In a robot arm's forearm, a stepper motor turns the wrist. This part holds the motor and is itself a length of the forearm. Datum: centre of the motor's face, z along the shaft, y up.

- Motor: NEMA 17, 42.3 mm square, 48 long behind z = 0. Pilot 22 x 2 mm, four M3 threads on a 31 mm square. Its leads leave downward near the rear.
- Rear: a plate 50 mm square at z = -48.5, with countersunk holes for 2.5 mm screws at x = ±20.6, y = ±21.6. It has grooves 16.3 x 1.9 mm, 1.8 deep, centred at x = 22.15 and at y = 22.15, along the edges.
- Side -x: a lid 1.5 mm thick, flush, with 2.2 mm screws at y = ±20.5, z = 0. On its inner face a raised field, 29.6 mm wide and 1.5 high, runs from z = -0.2 to the rear and enters the box.
- Front: an 11 mm hub turns from z = 2.5 onward, and the wrist turns beyond z = 12.5. The wrist has a home mark on top.
- Bending moment at the rear plate 1.1 N m from the weight at full reach, and up to 2.45 N m when the servo that tilts the wrist stalls with a finger on the bench. Roll torque 0.53 N m.
- The motor gets hot in long holds. These run at half current; full current lasts a minute at a time.
- Quantity: one a year.

The motor's heat rules out PLA, so the box is printed in PETG. It stands on its front wall, which gives the motor a flat seat. The bending load then pulls across the layers, but it is small: 2.45 N m over screws 43 mm apart is 57 N, shared by two.

The outside is 50 mm square to match the rear plate, and the walls round the motor are about 3.6 mm. The motor's cut-off corners leave room for solid corners in the box, and these take the rear screws in 2 mm pilot holes.

The front wall is 3 mm, with a 22.4 mm hole that centres the motor and clears the hub. The side under the lid has a 30 mm window, and a 20 mm slot along the bottom lets the leads out wherever they leave the motor.

Two tongues, 16 x 1.6 x 1.5 mm, on the closed walls enter the plate's grooves and locate the box before the screws go in. A groove on top is the home mark.

CAD program (CadQuery, mm):

```python
"""Forearm box."""

import cadquery as cq

M3_CLEAR = 3.4
PILOT_25 = 2
PILOT_22 = 1.7
FIT = 0.3  # in all, where a print is pushed together
PLAY = 0.2  # a side, round a bought unit and beside what turns
NEMA_SIDE = 42.3
NEMA_CORNER = 4.5
NEMA_PITCH = 31
NEMA_PILOT = 22
ROLL_STEPPER = dict(length=48)
MARK_W, MARK_L, MARK_DEPTH = 0.8, 6, 0.6  # home mark, to which the wrist's roll is set by hand
ROLL_MOTOR_X = 116  # motor face, from the elbow
BOX_W, BOX_FRONT, BOX_R = 50, 3, 1
BOX_SLOT = 20  # for the leads
BOX_SPARE = 0.5  # behind the motor
POST_X, POST_Y = 20.6, 21.6  # corner screws
LID_T, LID_SCREW_Y = 1.5, 20.5
LID_WINDOW = 30  # behind the lid
TONGUE_L, TONGUE_W, TONGUE_H = 16, 1.6, 1.5  # they locate the box on the rear plate
BACK_X = ROLL_MOTOR_X - ROLL_STEPPER["length"] - BOX_SPARE  # where the forearm's box meets its back plate


def grid(x, y):
    return [(i * x, j * y) for i in (-1, 1) for j in (-1, 1)]


NEMA_HOLES = grid(NEMA_PITCH / 2, NEMA_PITCH / 2)
POSTS = grid(POST_X, POST_Y)
LID_SCREWS = [(-LID_SCREW_Y, 0), (LID_SCREW_Y, 0)]


def nema_holes():
    """NEMA 17 face: pilot 22 and four M3 on a square of 31."""
    return (
        cq.Workplane("XY")
        .circle(NEMA_PILOT / 2 + PLAY)
        .pushPoints(NEMA_HOLES)
        .circle(M3_CLEAR / 2)
    )


def nema_outline(length, play=0):
    return (
        cq.Workplane("XY")
        .rect(NEMA_SIDE + 2 * play, NEMA_SIDE + 2 * play)
        .extrude(length)
        .edges("|Z")
        .chamfer(NEMA_CORNER + play / 2)
    )


def tongues(play=0):
    """At the rear of the two closed walls of a stepper's box; with play, their grooves."""
    return (
        cq.Workplane("XY")
        .polarArray(NEMA_SIDE / 2 + PLAY + TONGUE_W / 2, 0, 90, 2)
        .rect(TONGUE_W + play, TONGUE_L + play)
        .extrude(-TONGUE_H)
    )


depth = ROLL_MOTOR_X - BACK_X
pilot = PILOT_25

cavity = (
    nema_outline(-depth, PLAY)
    .union(
        cq.Workplane("XY")
        .center(-BOX_W / 4, 0)
        .rect(BOX_W / 2, LID_WINDOW)
        .extrude(-depth)
    )
    .union(
        cq.Workplane("XY")
        .center(0, -BOX_W / 4)
        .rect(BOX_SLOT, BOX_W / 2)
        .extrude(-depth)
    )
)

box = (
    cq.Workplane("XY")
    .box(BOX_W - LID_T, BOX_W, BOX_FRONT + depth, centered=False)
    .translate((LID_T - BOX_W / 2, -BOX_W / 2, -depth))
    .edges("|Z and >X")
    .fillet(BOX_R)
    .cut(cavity)
    .cut(nema_holes().extrude(BOX_FRONT))
    .union(tongues().translate((0, 0, -depth)))
    .faces("<Z")
    .edges()
    .chamfer(FIT)
)

# home mark, on the upper side
box = box.cut(
    cq.Workplane("XY", origin=(0, BOX_W / 2, BOX_FRONT)).box(MARK_W, 2 * MARK_DEPTH, 2 * MARK_L)
)

box = box.cut(
    cq.Workplane("XY", origin=(0, 0, -depth)).pushPoints(POSTS).circle(pilot / 2).extrude(14)
)
box = box.cut(
    cq.Workplane("YZ", origin=(-BOX_W / 2, 0, 0))
    .pushPoints(LID_SCREWS)
    .circle(PILOT_22 / 2)
    .extrude(7.2)
)

result = box
```
